Fingers must stay out of the belt drive under a lift's base plate, and belt dust must stay in, yet the belt has to be seen from the front once the outer cover is off. Measured down from the base plate's underside and back from the cover's front face, the belt runs at 10.4–19.4 mm, a 42 mm pulley centred 87 mm back turns above the lead screw's slotted end at 28.7 mm, and an 8 mm screwdriver must reach that slot from below to wind the lift by hand; side plates 118.6 mm apart close the sides from 3 to 102 mm back, a back plate starts at depth 0 between 102 and 110 mm back, and the cover's front is 1 mm thick and ends at 32 mm. The lead screw stands midway between the side plates; the base plate has M4 threads 12 mm back at 50 mm left and 8 mm right of it, and 73 mm back at 50 mm on either side. The guard hangs from the base plate in room air, carries only its own weight, and 200 a year are made.

This is a light screen with no load, so it is one strip of 1 mm stainless 304, laser cut and folded four times, with a short tube welded on. It needs no paint that could flake.

The floor hangs on four 30 mm standoffs, which puts it 1.3 mm below the screw's end. A 9 mm hole under the slot passes the screwdriver's 8 mm blade but no whole finger. A fingertip still gets in, and the turning screw's end is only 2.3 mm above the floor's underside, where ISO 13857 asks for 20 mm behind a round hole of this size. So a tube of 9 mm bore and 18 mm length, cut from 12 x 1.5 mm stainless 304 tube, is welded to the floor under the hole; that makes it 20.3 mm. The side plates reach 13 mm lower than the tube, so it isn't struck when the lift is set down.

The front lip is only 10 mm high. Its edge stays 1.6 mm below the belt, so the whole belt width shows above it; the outer cover closes that gap in use. The rear wall rises 30.5 mm, to 0.5 mm under the back plate, since nothing else closes the belt room there. Its inner face is 1 mm behind the pulley's rim.

The guard is 117.6 mm wide. That leaves 0.5 mm at each side plate, and these serve as its end walls up to 102 mm back. Behind them, a plain rear wall leaves a gap 7 mm wide and 30 mm high at each end, and belt dust gets out. So the rear wall has a tab folded forward at each end, to 10 mm from its outer face, which overlaps the side plate by 2 mm. The folds need a 2 mm notch in the corner under each tab; this and a 1 mm slit between tab and floor stay open.

CAD program (OpenSCAD, mm):

```openscad
// Belt guard. z = 0 is the floor's underside, 31 mm below the base plate's, and z runs up;
// y runs back from the cover's front face, and x to the right from the lead screw.

$fn = 96;

CLEAR_4 = 4.5;
COVER_D = 110;
SHEET = 1;
SHEET_R = 1;
SIDE_T = 12.7;
OUTER_X = 72;
INNER_X = OUTER_X - SIDE_T;
BASE_Z = 62;
LIFT_Y = 50;
SCREW_Y = 87;
WINDING_HOLE_D = 9;
TUBE_D = 12;
TUBE_L = 18;  // keeps a fingertip 20.3 mm from the turning screw
GUARD_DROP = 30;
GUARD_GAP = 0.5;
GUARD_FRONT = 2;
GUARD_LIP = 10;
GUARD_TAB = 10;  // from the rear wall's outer face to 2 mm past the side plate's rear edge
GUARD_Z = BASE_Z - GUARD_DROP - SHEET;
GUARD_POSTS = [[-50, 12], [8, 12], [-50, 73], [50, 73]];

high = BASE_Z - GUARD_GAP - GUARD_Z;
half = INNER_X - GUARD_GAP;
bend = SHEET_R + SHEET;
eps = 0.01;

// Holes up through the floor, from its underside.
module drill(points, d, depth) {
    for (p = points)
        translate([p[0], p[1], -eps])
            cylinder(d = d, h = depth + 2 * eps);
}

// A rectangle between two pairs of coordinates.
module patch(u, v, radius = 0) {
    if (radius > 0)
        offset(r = radius) offset(delta = -radius) patch(u, v);
    else
        translate([u[0], v[0]])
            square([u[1] - u[0], v[1] - v[0]]);
}

// The bent sheet from the side: y to the right, z up.
module section() {
    difference() {
        patch([GUARD_FRONT, COVER_D], [0, 2 * high], SHEET_R + SHEET);
        patch([GUARD_FRONT + SHEET, COVER_D - SHEET], [SHEET, 3 * high], SHEET_R);
        patch([0, LIFT_Y], [GUARD_LIP, 3 * high]);  // low lip at the front
        patch([0, COVER_D + 1], [high, 3 * high]);  // level top
    }
}

// The rear wall from above, with a tab folded forward at each end: x to the right, y to the rear.
module rear_wall() {
    difference() {
        patch([-half, half], [COVER_D - 2 * GUARD_TAB, COVER_D], bend);
        patch([SHEET - half, half - SHEET], [COVER_D - 3 * GUARD_TAB, COVER_D - SHEET], SHEET_R);
        patch([-2 * half, 2 * half], [COVER_D - 4 * GUARD_TAB, COVER_D - GUARD_TAB]);
    }
}

difference() {
    union() {
        difference() {
            rotate([90, 0, 90])
                linear_extrude(height = 2 * half, center = true)
                    section();
            for (side = [-1, 1])  // corner notches, where the folds meet
                translate([side * half, COVER_D, 0])
                    cube([2 * bend, 2 * bend, 3 * high], center = true);
        }
        translate([0, 0, bend])
            linear_extrude(height = high - bend)
                rear_wall();
        translate([0, SCREW_Y, -TUBE_L])
            cylinder(d = TUBE_D, h = TUBE_L + SHEET / 2);  // welded under the floor
    }
    drill(GUARD_POSTS, CLEAR_4, SHEET);
    translate([0, 0, -TUBE_L])
        drill([[0, SCREW_Y]], WINDING_HOLE_D, TUBE_L + SHEET);  // way to the lead screw's slot
}
```
